- Upper outer surface of a small flying-wing drone's centre section. It closes the body and carries air loads to the frame.
- Datum: x from the midline, y forward, z up from the parting plane with the lower skin.
- Nose at y = 403; square, open tail at y = -343, forming a hood over a motor.
- Wing joints at x = ±221.2, where the section runs from y = 154 to -232 and rises 26 mm.
- Crest about 60 mm high at y = 200, 54 at y = -150 and 42 at the tail. Body and wing blend smoothly.
- Frame webs run lengthwise at x = ±43.5, ±130 and ±219.7. They leave 0.85 mm for skin and glue.
- A 4 mm air-data tube leaves the nose along the midline at z = 0.
- Suction of about 270 Pa in a 3 g pull-up; -10 to 60 °C, sun and rain.
- 150 a year.

The surface curves both ways, has to be light and must stand sunlight. I form it from ASA sheet with a 0.7 mm wall, which leaves 0.15 mm of the frame's allowance for glue. At 0.75 kg/m² it adds little mass, and over most of the wing's chord the frame webs support it every 90 mm or less across the span.

Forming alone can't hold that wall everywhere. At the tail the section measures about 120 mm round on a base of 66 mm, so sheet that is 0.7 mm thick on the wing thins to about 0.4 mm in the hood, where no frame backs it. Thicker sheet would use up the 0.15 mm for glue on the wing. After forming, the hood therefore gets a 0.3 mm layer of glass cloth and epoxy inside, from y = -260 to its rear edge, which brings it back to 0.7 mm and adds about 6 g. The model draws sheet and layer as one wall.

Parting the body on the z = 0 plane leaves no undercut, so the skin lifts straight off its tool. Nose, wing roots and tail hood are one piece, without a seam in the upper surface.

Forming leaves surplus sheet all round, so a router trims the outline: along the trailing edge, in to the tail, and square across the hood at y = -343. The same trim cuts a notch 4.6 mm wide in the nose, which gives the air-data tube 0.3 mm on each side. There are no other openings, so rain finds none on top.

The model, in CadQuery:

```python
"""Centre upper skin."""

import math
import cadquery as cq

NOSE_Y, TAIL_Y = 403, -343
JOINT_X, JOINT_GAP = 222, 1.6
ROOT_X = JOINT_X - JOINT_GAP / 2
LEAD_Y, LEAD_SWEEP = 154, 31.5  # leading edge at the joint
TRAIL_Y, TRAIL_SWEEP = -232, 22.4
WEDGE = 0.1  # slope of the flat rear part of the upper surface
CROWN = 0.68  # share of the chord that is curved
CUSP_X, CUSP_SLOPE, CUSP_EASE = 165, 1.8, 90  # the trailing edge runs back into the tail
BODY_HALF, WIDEST_Y = 76, 200
BODY = [
    (TAIL_Y, 30.5, 1.37, 1.17, 20),
    (-320, 35, 1.30, 1.0, 21),
    (-270, 39.5, 1.24, 0.75, 24),
    (-150, 46, 1.15, 0.5, 38),
    (-50, 56, 1.00, 0.2, 52),
    (50, 67, 0.87, 0.0, 59),
    (WIDEST_Y, BODY_HALF, 0.77, 0.0, 62),
    (275, 73.5, 0.74, 0.0, 62),
    (320, 67, 0.71, 0.0, 58),
    (362, 48.5, 0.71, 0.0, 52),
    (385, 29.5, 0.73, 0.0, 49),
    (NOSE_Y, 0, 0.75, 0.0, 46),
]
CENTRE_STATIONS = [0, 9, 18, 27, 35, 43, 50, 56, 61, 65, 68.5, 71.5, 74, 76.5, 79, 82, 85.5, 90, 96, 104, 113,
                   *(ROOT_X - 9 * k for k in range(11, -1, -1))]
WALL = 0.7  # in the tail hood, behind y = -260: about 0.4 of sheet and 0.3 of glass cloth and epoxy inside it
EDGE = WALL + 0.01  # height of each skin at the trailing edge
SEAM = 0.05  # half of the glue line between two skins
PROBE_D = 4


def tan(degrees):
    return math.tan(math.radians(degrees))


def curve(xs, ys):
    """The natural cubic spline through a column of sizes, as a function."""
    steps = [b - a for a, b in zip(xs, xs[1:])]
    rates = [(b - a) / h for a, b, h in zip(ys, ys[1:], steps)]
    bend = [0.0] * len(xs)
    for _ in range(40):
        for i in range(1, len(xs) - 1):
            bend[i] = (6 * (rates[i] - rates[i - 1]) - steps[i - 1] * bend[i - 1] - steps[i] * bend[i + 1]) / (2 * (steps[i - 1] + steps[i]))

    def value(x):
        i = min(max(sum(a <= x for a in xs) - 1, 0), len(steps) - 1)
        t = (x - xs[i]) / steps[i]
        return ys[i] + t * (ys[i + 1] - ys[i]) - t * (1 - t) * ((2 - t) * bend[i] + (1 + t) * bend[i + 1]) * steps[i] ** 2 / 6

    return value


body_y, body_half, *body_columns = zip(*BODY)
half_squared = curve(body_y, [w * w for w in body_half])
aspect, fullness, blend = (curve(body_y, column) for column in body_columns)
drawn_in = curve([0, BODY_HALF / 2, BODY_HALF, 110, 170, ROOT_X], [0, 0.5, 1, 1.15, 0.6, 0])  # how far each section follows the narrowing body


def lead(x):
    return LEAD_Y - (abs(x) - JOINT_X) * tan(LEAD_SWEEP)


def trail(x):
    cusp = CUSP_SLOPE * (math.hypot(max(CUSP_X - abs(x), 0), CUSP_EASE) - CUSP_EASE)
    return TRAIL_Y - (abs(x) - JOINT_X) * tan(TRAIL_SWEEP) - cusp


def crown(x, y):
    """0 at the wing's leading edge, 1 where its flat rear part begins."""
    return 1 - max(1 - (lead(x) - y) / (CROWN * (lead(x) - trail(x))), 0) ** 3


def height_squared(x, y):
    """Wing and body, blended into one surface. Negative ahead of the outline."""
    wing = (WEDGE * max(y - trail(x), 0)) ** 2 * crown(x, y)
    if abs(x) > CUSP_X:
        return wing
    body = aspect(y) ** 2 * (half_squared(y) - x * x) * (1 + max(fullness(y), 0) * (x / 40) ** 2)
    size = blend(y) ** 2
    return max(wing, body) + max(1 - abs(wing - body) / size, 0) ** 3 * size / 6


def height(x, y):
    """Distance of the outer surface from the chord plane."""
    return SEAM + math.sqrt(max(height_squared(x, y), 0)) + EDGE * max(crown(x, y), 0)


def border(within, inside, outside):
    """Where within() stops being true, between a value inside and one outside."""
    for _ in range(30):
        middle = (inside + outside) / 2
        inside, outside = (middle, outside) if within(middle) else (inside, middle)
    return inside


def front(x):
    """The outline's y at x, round the nose and along the leading edge."""
    return border(lambda y: height_squared(x, y) > 0, lead(x) - 1, NOSE_Y + 1) if abs(x) < CUSP_X else lead(x)


def normal(x, y):
    step = math.copysign(1e-5, x)
    z = height(x, y)
    return cq.Vector((height(x - step, y) - z) / step, (height(x, y - abs(step)) - z) / abs(step), 1).normalized()


def inner(x, y, depth=WALL):
    """The z of the surface that lies a depth under the outer one."""
    n = normal(x, y)
    downhill = math.atan2(n.y, n.x)
    lean = math.degrees(math.acos(abs(n.z)))
    ball = [(depth * math.sin(math.radians(a)), depth * math.cos(math.radians(a))) for a in ([lean] if lean < 20 else range(20, 91, 5))]
    return min(height(x + r * math.cos(downhill), y + r * math.sin(downhill)) - h for r, h in ball)


def spread(first, last, count):
    """Places from first to last, close together at first, where a section curves most."""
    return [first + (last - first) * (math.hypot(k / count, 0.4) - 0.4) / (math.hypot(1, 0.4) - 0.4) for k in range(count + 1)]


def centre_section(station, depth):
    """A section of the centre part, from the leading edge aft. Its line follows the body as that narrows."""
    points = []
    for k, y in enumerate(spread(front(station), TAIL_Y - 3, 40)):
        x = station - math.copysign(1, station) * (BODY_HALF - math.sqrt(half_squared(min(y, WIDEST_Y)))) * drawn_in(abs(station))
        n = normal(x, y - (0 if k else 0.001))
        if k == 0:
            n = cq.Vector(n.x, n.y, 0).normalized()
        if abs(station) == ROOT_X:
            n = cq.Vector(0, n.y, n.z) * (1 / (n.y**2 + n.z**2))
        points.append(cq.Vector(x, y, height(x, y) if k else SEAM) - n * depth)
    return points


def spline(points):
    return cq.Edge.makeSpline(points, parameters=list(range(len(points))))


def band(a, b):
    """The closed outline between two rows of points that run the same way."""
    return cq.Wire.assembleEdges([spline(a), cq.Edge.makeLine(a[-1], b[-1]), spline(b[::-1]), cq.Edge.makeLine(b[0], a[0])])


def centre_shell():
    stations = [-x for x in CENTRE_STATIONS[:0:-1]] + CENTRE_STATIONS
    return cq.Solid.makeLoft([band(centre_section(x, 0.0), centre_section(x, WALL)) for x in stations])


def evenly(first, last, count):
    return [first + (last - first) * k / count for k in range(count + 1)]


def tube_notch(x, d):
    """Where a tube along y leaves through the leading edge."""
    r = d / 2 + 0.3
    deep = front(x) - border(lambda y: inner(x, y) > r, front(x) - 30, front(x))
    return (
        cq.Workplane("XY", origin=(x, front(x) - deep + 9.6, 0))
        .box(2 * r, 20, 160)
        .edges("|Z")
        .fillet(1.6)
    )


def behind_centre():
    """What is trimmed off behind the centre section: along the trailing edge, into the tail and round the hood."""
    cusp = [(x, trail(x)) for x in evenly(CUSP_X, 54, 8)]
    hood = [(math.sqrt(half_squared(y)) + 2.5, y) for y in evenly(-284, TAIL_Y, 4)]
    return (
        cq.Workplane("XY")
        .spline([*cusp, (46, -268), *hood])
        .polyline([hood[-1], (0, TAIL_Y), (0, TAIL_Y - 30), (ROOT_X + 20, TAIL_Y - 30), (ROOT_X + 20, trail(ROOT_X + 20))])
        .close()
        .extrude(80, both=True)
        .mirror("YZ", union=True)
    )


skin = (
    cq.Workplane(obj=centre_shell())
    .cut(behind_centre())
    .cut(tube_notch(0, PROBE_D))
)

result = skin
```
